A disinfection robot's side skins are held by magnets, so that they pull off by hand. The same small part is also to stop the battery as it slides in.

- Skin magnets are 20 mm across and 5 mm thick. Each meets an upright face, its centre 18 mm from the mounting plate.
- The plates offer two M4 threads, 12 mm apart, 21 mm behind that face.
- At the deck, the plate's edge ends 13.5 mm short of the face.
- As a battery stop, the upright face meets a flat battery end. Two parts share 19 kg, braked at 1.5 m/s².
- Indoors, with occasional damp.
- Needed: 600 a year.

The magnet needs something it can grip, which rules out aluminium. Mild steel S235, laser cut, bent once and zinc plated, answers that and costs little.

An L does both jobs. The upright is 24 mm wide and 30 mm high, so the 20 mm magnet lies wholly on flat metal, clear of the bend's 4 mm outer radius. The foot is 30 mm long. It reaches back past the deck's edge to two 4.5 mm holes, and two screws keep the face from turning.

Sheet of 2 mm is ample. Each battery stop takes 19 × 1.5 / 2 = 14 N. At 28 mm up, that bends the 24 mm wide upright with 14 × 28 / 16 = 25 MPa, against a yield of 235 MPa.

Nothing is handed, so one part serves deck, floor plate and battery.

CAD program (CadQuery, mm):

```python
"""Steel angle."""

import cadquery as cq

CLEAR = {2.5: 2.9, 3: 3.4, 4: 4.5, 5: 5.5, 6: 6.6, 8: 9}
ANGLE_SPOTS = [(-21, 6), (-21, -6)]


def make_steel_angle():
    """Takes a skin magnet, or stops the battery; its upright face lies at x = 0."""
    t = 2  # the inside radius is t
    angle = (
        cq.Workplane("XZ")
        .moveTo(-30, 0)
        .lineTo(-2 * t, 0)
        .tangentArcPoint((0, 2 * t), relative=False)
        .lineTo(0, 30)
        .lineTo(-t, 30)
        .lineTo(-t, 2 * t)
        .tangentArcPoint((-2 * t, t), relative=False)
        .lineTo(-30, t)
        .close()
        .extrude(12, both=True)
    )
    holes = cq.Workplane("XY").pushPoints(ANGLE_SPOTS).circle(CLEAR[4] / 2).extrude(t)
    return angle.cut(holes)


result = make_steel_angle()
```
